Background: a fitter sets the oil flow to one lubrication point by turning this part in an aluminium block. Heights are from the top edge of the block's 2 mm seat hole.

- Seat: the hole runs 1.3 mm down; above it a 90° cone widens to 2.6 mm.
- Chamber 4.5 mm across, crossed by a 4 mm gallery centred 2.5 up. When shut, at least 4.5 mm² must stay open past the part.
- Thread M5x0.5 from 2.5 to 7.5 up.
- Bore 6.8 mm from 7.5 to 8 up, then 7 H7 to the block's top at 15, with a lead-in 8.2 mm wide. A 5 x 1.2 O-ring seals here.
- Fine control over at least two turns, then an opening of 1.8 mm² or more.
- Turned by fingers or a flat screwdriver; the next one stands 15 mm away.
- Oil at 20 bar pushes it out with 77 N. Vibration must not turn it.
- 100,000 a year.

Fine control and tight closing want different shapes, so the tip has both. A pin, 1.94 mm tapering to 1.84 over 1 mm, meters in the seat hole for two turns; its gap grows by about 0.026 mm a turn. Behind it a 90° cone shuts on the block's cone. At three turns the pin is clear and 2.7 mm² is open.

The 2.8 mm stem leaves 2 × 0.85 × 3.2 = 5.4 mm² for oil passing by.

A groove with a 5.1 mm root squeezes the O-ring 21%, which seals the bore and brakes the thread. The 6.95 mm collar above guides the pin and comes level with the block's top at full opening. The land below the groove stops 0.5 mm short of the bore's floor, so only the cone closes.

Brass C360 rod, drawn with a straight knurl, gives the 7.8 mm finger grip without a knurling step. Everything below the head is turned in one chucking; the 1.5 mm slot is sawn.

The model, in FreeCAD:

```python
"""Needle."""

import math

import FreeCAD as App
import Part
from FreeCAD import Vector

HEIGHT = 25
SEAT_D, SEAT_CONE, SEAT_Z = 2, 90, 10  # reamed hole under a broad cone that bears the shutting force
SEAL_D = 7
SEAL_DRILL = 6.8
PIN_D, PIN_L, PIN_CONE = SEAT_D - 0.06, 1, 6  # meters in the seat's hole for two turns and is clear of it in the third
TIP_Z, TIP_D = -PIN_L, PIN_D - 2 * PIN_L * math.tan(math.radians(PIN_CONE / 2))
STEM_D = 2.8
PIN_Z, STEM_Z = [(d - SEAT_D) / 2 / math.tan(math.radians(SEAT_CONE / 2)) for d in (PIN_D, STEM_D)]
NEEDLE_D, NEEDLE_PITCH = 5, 0.5  # M5x0.5
TURNS = 3  # from shut to fully open
THREAD_Z, THREAD_CHAMFER, UNDERCUT_D, UNDERCUT_L = 3.5, 0.4, 4.2, 1
LAND_D, LAND_Z, LAND_L = SEAL_DRILL - 0.2, 8, 0.8  # under the groove: clears the bore's drilled end, so that only the cone stops the needle
GROOVE_D = 5.1
GROOVE_W = 1.5
RING_Z = LAND_Z + LAND_L + GROOVE_W / 2
COLLAR_D = SEAL_D - 0.05  # backs the O-ring and guides the pin clear of the seat's wall
NECK_Z = HEIGHT - SEAT_Z - TURNS * NEEDLE_PITCH  # the collar comes level with the body's top at full opening
NECK_D, HEAD_D, HEAD_H, TOP_Z, BREAK = 6.2, 7.8, 3, 20, 0.2
TEETH, KNURL_DEPTH = 26, 0.25
SLOT_W, SLOT_DEPTH = 1.5, 1.5


def knurl_section():
    """Section of the straight-knurled rod that the needles are turned from."""
    r, k = HEAD_D / 2, KNURL_DEPTH
    rod = Part.Face(Part.Wire(Part.makeCircle(r)))
    groove = Part.Face(Part.makePolygon([Vector(r + k, 0, 0), Vector(r, k, 0), Vector(r - k, 0, 0),
                                         Vector(r, -k, 0), Vector(r + k, 0, 0)]))
    grooves = [groove.rotated(Vector(0, 0, 0), Vector(0, 0, 1), i * 360 / TEETH) for i in range(TEETH)]
    return rod.cut(grooves).Faces[0]


head_z, thread_end = TOP_Z - HEAD_H, LAND_Z - UNDERCUT_L

# head
head = knurl_section().translated(Vector(0, 0, head_z)).extrude(Vector(0, 0, HEAD_H))
# chamfer round its top
head = head.common(Part.makeCone(HEAD_D / 2 - BREAK + HEAD_H, HEAD_D / 2 - BREAK, HEAD_H, Vector(0, 0, head_z)))
# screwdriver slot
head = head.cut(Part.makeBox(2 * HEAD_D, SLOT_W, SLOT_DEPTH, Vector(-HEAD_D, -SLOT_W / 2, TOP_Z - SLOT_DEPTH)))

# pin, cone, stem, thread, relief, land, O-ring groove, collar and neck
profile = [(0, TIP_Z), (TIP_D / 2, TIP_Z), (PIN_D / 2, PIN_Z), (STEM_D / 2, STEM_Z), (STEM_D / 2, THREAD_Z),
           (NEEDLE_D / 2 - THREAD_CHAMFER, THREAD_Z), (NEEDLE_D / 2, THREAD_Z + THREAD_CHAMFER),
           (NEEDLE_D / 2, thread_end), (UNDERCUT_D / 2, thread_end), (UNDERCUT_D / 2, LAND_Z),
           (LAND_D / 2 - BREAK, LAND_Z), (LAND_D / 2, LAND_Z + BREAK), (LAND_D / 2, RING_Z - GROOVE_W / 2),
           (GROOVE_D / 2, RING_Z - GROOVE_W / 2), (GROOVE_D / 2, RING_Z + GROOVE_W / 2),
           (COLLAR_D / 2, RING_Z + GROOVE_W / 2), (COLLAR_D / 2, NECK_Z),
           (NECK_D / 2, NECK_Z), (NECK_D / 2, head_z), (0, head_z)]
points = [Vector(x, 0, z) for x, z in profile]
shank = Part.Face(Part.makePolygon(points + points[:1])).revolve(Vector(0, 0, 0), Vector(0, 0, 1), 360)

result = head.fuse(shank).removeSplitter()
Part.show(result)
```
